One cheek of a robot's forked forearm holds a ball bearing (110 mm outside, 20 mm wide) that supports the wrist opposite its main drive, and because the wrist's position is already fixed by that drive, the bearing's holder must find its own centre within 0.5 mm. From the cheek's outer face, our datum, there is a 158 mm recess 8 mm deep and then a 123 mm bore through to 22 mm; the bearing lies from 2 to 22 mm deep on a 70 mm journal, where a circlip on its outer side keeps it, the wrist stands 5 mm beyond the cheek, and a belt runs 12 mm outside the datum. The radial load reaches 17 kN, M8 screws in the cheek's aluminium may be tightened to 15 kN each, the holder is fitted and removed from outside, and 300 a year are built.

To find its own centre, the holder must not touch the bore. Its sleeve is 122 mm across in a 123 mm hole, and its screw holes of 9 mm give the M8 screws the same 0.5 mm each way. The bearing centres it on the journal, and only then is it screwed down.

From then on friction carries the load. Twelve screws at 15 kN hold 12 × 15 × 0.15 = 27 kN, against 17 asked; eight would hold 18, with almost nothing over. They sit in a 156 mm flange, 8 mm thick, that ends flush with the cheek. Their heads stand 8 mm out and miss the belt.

The bearing is pressed in from outside against a 3 mm lip, which stands in the 5 mm gap beside the wrist. The wall round it is 6 mm, so the piece is C45 steel, turned with seat and shoulder in one chucking.

Two M6 threads in the flange take jacking screws, which draw the holder off with its bearing. The belt's pulley and the circlip come off first, or the screws would pull on the circlip through the bearing's balls.

The model, in CadQuery:

```python
"""Support housing."""

import cadquery as cq

TIGHT = 0.03
CLEARANCE = {3: 3.4, 4: 4.5, 5: 5.5, 6: 6.6, 8: 9, 10: 11, 12: 13.5, 16: 17.5}

COVER_Y = 107
SUPPORT_OD = 110
HOUSING_PCD = 140
HOUSING_D = 122
HOUSING_FLANGE = 156
HOUSING_T = 8
CARTRIDGE_SEAT = -68
SUPPORT_Z = 17
HOUSING_DEPTH = COVER_Y + CARTRIDGE_SEAT - SUPPORT_Z
HOUSING_L, HOUSING_LIP_D = HOUSING_DEPTH + 3, 100


def housing_blank():
    r, flange, seat, lip = HOUSING_D / 2, HOUSING_FLANGE / 2, (SUPPORT_OD - TIGHT) / 2, HOUSING_LIP_D / 2
    # (radius, z) corners: up the outside, then down the bore
    points = [
        (r - 1, -HOUSING_L),
        (r, 1 - HOUSING_L),
        (r, -HOUSING_T),
        (flange, -HOUSING_T),
        (flange, -0.5),
        (flange - 0.5, 0),
        (seat + 1, 0),
        (seat, -1),
        (seat, -HOUSING_DEPTH),
        (lip, -HOUSING_DEPTH),
        (lip, -HOUSING_L),
    ]
    return cq.Workplane("XZ").polyline(points).close().revolve(360, (0, 0), (0, 1))


housing = (
    housing_blank()
    # clearance holes for the M8 screws
    .copyWorkplane(cq.Workplane("XY"))
    .polarArray(HOUSING_PCD / 2, 0, 360, 12)
    .circle(CLEARANCE[8] / 2)
    .cutBlind(-(HOUSING_T + 1))
    # tapped M6 holes, at the thread's outside diameter
    .copyWorkplane(cq.Workplane("XY"))
    .polarArray(HOUSING_PCD / 2, 105, 360, 2)
    .circle(6 / 2)
    .cutBlind(-(HOUSING_T + 2))
)

result = housing
```
